One half of the hood over a washing head's drives and electronics: the side away from the operator, with its half of the roof.

Datum: the head's floor, its centre plane and the hood's front end. The hood is 444 mm long. Two ribs inside hold its section, which outside has upright sides 145 mm from the centre plane, up to 298 mm above the floor, then a 45° slope to a flat roof at 392 mm. The other half meets this one at the centre plane.

Batteries hang below the floor, from 198 to 379 mm behind the front end. Screen them from the side down to at least 280 mm below the floor.

A 9 bar jet works close by, with disinfectant in the water. The panel must not drum. Forty a year.

Stainless 304 stands up to disinfectant without paint, and 1.52 mm sheet keeps the head light. Flat, a side of 444 × 312 mm would drum, so it is cross-broken: four shallow facets that rise 4 mm to the middle. That stiffens it without added parts.

Side, slope and half roof come from one laser-cut blank. A fold of 43.5° forms the shoulder, where the upper facet already leans in by 1.5°, and one of 45° the roof's edge, so the only long joint is at the top centre, where the halves are welded.

Below the waist the sheet carries on as a skirt. It tapers at the front and reaches 298 mm below the floor beside the batteries, which meets the 280 asked. Flat and free on three edges, it would swing at about 20 Hz, and drum. So all three have a 15 mm fold, outward so that the hood still passes over the floor. Folds alone don't stop the swing, since the sheet still bends at the waist: the lower edge is also screwed to two lugs that reach out from the battery tray.

Held so all round, the flat that is left is about 280 × 260 mm. In this sheet it swings at π/2 × 2.27 m²/s × (1/0.28² + 1/0.26²) = 98 Hz. By the same sum the side would swing at 55 Hz if it were flat, so the skirt is (98/55)² = 3 times as stiff as that, and (98/20)² = 24 times as stiff as with free edges. It needs no cross of its own.

The tray's designer is asked for the lugs: 25 mm wide, each with an M6 weld nut, 215 and 355 mm behind the hood's front end and 278 mm below the floor, their faces 141.5 mm from the centre plane. The hood then clears them on its way down, and the screws draw the skirt in by 2 mm. The skirt's holes are 11 mm, under washers of 18 mm, since the head is shimmed and shifted when it is fitted.

The brake folds the creases from corner to corner. Where they cross, the sheet would have to stretch, so one is slit for 120 mm from the middle, and the slit is welded shut.

CAD program (CadQuery, mm):

```python
"""Far hood side. Its origin lies 222 behind the hood's front end, 140 above the floor and 145 from the centre plane; x runs to the rear, y up and z toward the centre plane.

The x positions and heights among the HOOD values count from a point 775 behind the front end and 1030 below the floor.
"""

import math
import cadquery as cq

SKIN = 1.52
BEND_R = 2
SLIT, SLIT_LONG = 0.2, 120  # one crease of a cross-broken panel is slit from the middle, so that the sheet needn't stretch when the creases are folded; the slit closes but for this, and is welded
HOOD_X, HOOD_HALF, HOOD_SHOULDER, HOOD_TOP, HOOD_RISE, HOOD_WAIST = (-775, -331), 145, 1328, 1422, 4, 1014
HOOD_SKIRT = [(-586, 775), (-586, 736), (-382, 736), (-382, 997)]
HOOD_FOLD, HOOD_FOLD_END = 15, 5  # the folds along the skirt's free edges, and how far short of its corners they end
HOOD_LUGS, LUG_HOLE = [(-560, 752), (-420, 752)], 11  # M6 screws hold the skirt to lugs on the battery tray; the holes have room, since the head is shimmed and shifted


def sin(degrees):
    return math.sin(math.radians(degrees))


def cos(degrees):
    return math.cos(math.radians(degrees))


def tan(degrees):
    return math.tan(math.radians(degrees))


def sheet(plane, points):
    return cq.Workplane(plane).polyline(points).close().extrude(SKIN)


def setback(angle=90):
    """From the start of a bend to where its outer faces would meet."""
    return (BEND_R + SKIN) * tan(angle / 2)


def flange(on, a, b, angle, flat):
    """Bends sheet that lies on a plane, to the right of the edge a-b, up by angle; flat is a length, or the corners from b round to a.

    Returns the flange and the plane of its flat: x along the bend from a, y away from it.
    """
    start, width = on.toWorldCoords(a), math.dist(a, b)
    edge = cq.Plane(start, on.toWorldCoords(b) - start, on.zDir)
    axis_z = SKIN + BEND_R if angle > 0 else -BEND_R
    axis = [(0, axis_z), (width, axis_z)]
    if angle < 0:
        axis.reverse()
    bend = (
        cq.Workplane(cq.Plane(edge.origin, edge.xDir, -edge.yDir))
        .rect(width, SKIN, centered=False)
        .revolve(abs(angle), axis[0], axis[1])
    )
    plane = cq.Plane(
        edge.toWorldCoords((0, axis_z * sin(angle), axis_z * (1 - cos(angle)))),
        edge.xDir,
        edge.zDir * cos(angle) - edge.yDir * sin(angle),
    )
    corners = flat if isinstance(flat, list) else [(width, flat), (0, flat)]
    return bend.union(sheet(plane, [(0, 0), (width, 0), *corners])), plane


def facets(half_x, half_y, rise):
    """The top, front, bottom and rear facet of a cross-broken panel, each with its z axis pointing into the sheet."""
    slopes = ((0, rise / half_y), (-rise / half_x, 0), (0, -rise / half_y), (rise / half_x, 0))
    return [cq.Plane((0, 0, rise), (1, 0, -sx), (-sx, -sy, -1)) for sx, sy in slopes]


def on_facet(facet, point):
    """A point of the panel's outline, as seen square on, in the plane of a facet."""
    n, (x, y) = facet.zDir, point
    flat = facet.toLocalCoords(cq.Vector(x, y, facet.origin.z - (n.x * x + n.y * y) / n.z))
    return flat.x, flat.y


def cross_broken(planes, runs):
    """A panel of four facets; each run is its outline from one crease to the next."""
    panel = cq.Workplane("XY")
    for facet, run in zip(planes, runs):
        panel = panel.union(sheet(facet, [on_facet(facet, p) for p in ((0, 0), *run)]))
    slit = (
        cq.Workplane(cq.Plane((0, 0, -2 * SKIN), (*runs[0][0], 0), (0, 0, 1)))
        .polyline([(0, 0), (2, -SLIT / 2), (SLIT_LONG, 0), (2, SLIT / 2)])
        .close()
        .extrude(planes[0].origin.z + 1 + 2 * SKIN)
    )
    return panel.cut(slit)


HOOD_BEND_Z = HOOD_SHOULDER - setback(45)
HOOD_CENTRE = (sum(HOOD_X) / 2, (HOOD_BEND_Z + HOOD_WAIST) / 2)


def make_hood_side():
    """Cross-broken, about the centre of its cross, with half of the roof."""
    half_x, half_y = HOOD_X[1] - HOOD_CENTRE[0], HOOD_BEND_Z - HOOD_CENTRE[1]
    corners = [(half_x, half_y), (-half_x, half_y), (-half_x, -half_y), (half_x, -half_y)]
    skirt = [(x - HOOD_X[0] - 1, HOOD_WAIST - z) for x, z in HOOD_SKIRT[::-1]]
    planes, rise = facets(half_x, half_y, HOOD_RISE), HOOD_TOP - HOOD_SHOULDER
    slope, crease = rise / sin(45) - 2 * setback(45), math.degrees(math.atan(HOOD_RISE / half_y))

    part = cross_broken(planes, [corners[:2], corners[1:3], corners[2:], [corners[3], corners[0]]])

    a, b = (on_facet(planes[2], (x, -half_y)) for x in (1 - half_x, half_x - 1))
    body, lower = flange(planes[2], a, b, -crease, skirt)
    part = part.union(body)
    for a, b in ((skirt[1], skirt[0]), (skirt[2], skirt[1]), ((0, 0), skirt[3])):  # the rear, lower and front edge, folded outward
        a, b = cq.Vector(*a), cq.Vector(*b)
        step = (b - a).normalized() * HOOD_FOLD_END
        fold, _ = flange(lower, (a + step).toTuple()[:2], (b - step).toTuple()[:2], -90, HOOD_FOLD - setback())
        part = part.union(fold)
    holes = (
        cq.Workplane(lower)
        .workplane(offset=-1)
        .pushPoints([(x - HOOD_X[0] - 1, HOOD_WAIST - z) for x, z in HOOD_LUGS])
        .circle(LUG_HOLE / 2)
        .extrude(SKIN + 2)
    )
    part = part.cut(holes)

    a, b = (on_facet(planes[0], (x, half_y)) for x in (half_x - 1, 1 - half_x))
    body, roof = flange(planes[0], a, b, 45 - crease, slope)
    top, _ = flange(roof, (0, slope), (2 * half_x - 2, slope), 45, HOOD_HALF - rise - setback(45))
    return part.union(body).union(top)


result = make_hood_side().mirror("XY")
```
